A 73 kg blower with its motor stands on two casing feet at the front and one post under the motor. The base joins these to the customer's floor rails. Measure x rearward from the front pair of foot screws, y from the centre line and z from the floor.

- Feet: flat soles 27 mm wide, centred on y = ±100, at z = 18. M8 screws enter from below at x = 0 and 18; their heads are 8 mm high.
- Post: Ø22, standing at x = 155, y = 0, also at z = 18, held by an M8 screw from below.
- Floor: four M12 bolts at x = 9 and 149, y = ±145, with Ø24 washers.
- Load: the full weight, 716 N, with continuous vibration.
- Room: nothing further forward than x = -50, where the casing hangs low.
- Dusty workshops, -15 to 40 °C.
- Yearly need: 3,000.

The feet sit 18 mm up while the bolts clamp at floor level, so the plate becomes a shallow hat: a raised middle with a flange each side. I laser-cut it from 4 mm S235, bend and paint it. Under the raised part, 18 - 4 - 8 = 6 mm stays free below the screw heads.

I allow 358 N a foot, half the weight, 28 mm inside the line where the slope meets the floor flange. If only the strip in front of the windows took it, 26 mm wide less its holes, stress would be 358 x 28 / (26 x 4² / 6) = 145 MPa, below the steel's 235.

The post stands mid-span, so the rear edge is flanged down to the floor just behind it, 100 mm wide.

Holes are Ø9.5 for M8 and Ø15 for M12, to take up errors in feet and rails. Those beside the bends are drilled after bending. Ø29 spot-faces seat the washers. Two windows of 100 x 74 mm save 0.46 kg.

CAD program (CadQuery, mm):

```python
"""Base.

x = 0 is the plate's front edge, 11 mm ahead of the front foot screws; y and z are as in the brief.
BASE_FRONT and the x places in the _AT constants count from the casing's front face.
"""

from math import radians, tan
import cadquery as cq

BASE_FRONT, BASE_L, BASE_W, BASE_H, BASE_T, BASE_TOP_W, BASE_SLOPE, BASE_BEND = 185, 180, 325, 18, 4, 236, 55, 4
FOOT_HOLES, FOOT_HOLE_D, FOOT_SPOT, FOOT_SPOT_DEPTH = (140, 290), 15, 29, 0.3
WINDOW, WINDOW_AT, HEEL_W = (100, 74), (280, 65), 100  # the rear edge is flanged down behind the motor's support
FOOT_Y = 100
FOOT_SCREWS_AT = (196, 214)
SUPPORT_AT = 351


def outline(points):
    corners = [p[:2] for p in points]
    sketch = cq.Sketch().polygon(corners + corners[:1])
    for u, v, radius in (p for p in points if len(p) == 3):
        sketch = sketch.reset().vertices(cq.selectors.NearestToPointSelector((u, v, 0))).fillet(radius)
    return sketch.reset()


BASE_SCREWS = [(x - BASE_FRONT, side * FOOT_Y) for side in (-1, 1) for x in FOOT_SCREWS_AT] + [(SUPPORT_AT - BASE_FRONT, 0)]
ANCHORS = [((BASE_L + i * FOOT_HOLES[0]) / 2, j * FOOT_HOLES[1] / 2) for i in (-1, 1) for j in (-1, 1)]

top, rise, skew = BASE_TOP_W / 2, BASE_H - BASE_T, BASE_T * tan(radians(BASE_SLOPE / 2))
toe, wide = top + rise / tan(radians(BASE_SLOPE)), BASE_BEND + BASE_T
half = [(top - skew, rise, BASE_BEND), (toe - skew, 0, wide), (BASE_W / 2, 0), (BASE_W / 2, BASE_T), (toe, BASE_T, BASE_BEND), (top, BASE_H, wide)]

base = cq.Workplane("YZ").placeSketch(outline(half + [(-p[0], *p[1:]) for p in reversed(half)])).extrude(BASE_L)

heel = (
    cq.Workplane("XZ", origin=(BASE_L, 0, 0))
    .placeSketch(outline([(-1, rise), (BASE_BEND, rise, BASE_BEND), (BASE_BEND, 0), (wide, 0), (wide, BASE_H, wide), (-1, BASE_H)]))
    .extrude(HEEL_W / 2, both=True)
)

windows = (
    cq.Workplane("XY")
    .pushPoints([(WINDOW_AT[0] - BASE_FRONT, side * WINDOW_AT[1]) for side in (-1, 1)])
    .rect(*WINDOW)
    .extrude(BASE_H)
    .edges("|Z")
    .fillet(8)
)

screw_holes = cq.Workplane("XY").pushPoints(BASE_SCREWS).circle(9.5 / 2).extrude(BASE_H)
foot_holes = cq.Workplane("XY").pushPoints(ANCHORS).circle(FOOT_HOLE_D / 2).extrude(BASE_H)
foot_spots = (
    cq.Workplane("XY", origin=(0, 0, BASE_T))
    .pushPoints(ANCHORS)
    .circle(FOOT_SPOT / 2)
    .extrude(FOOT_SPOT_DEPTH, both=True)
)

result = base.union(heel).cut(windows).cut(screw_holes).cut(foot_holes).cut(foot_spots)
```
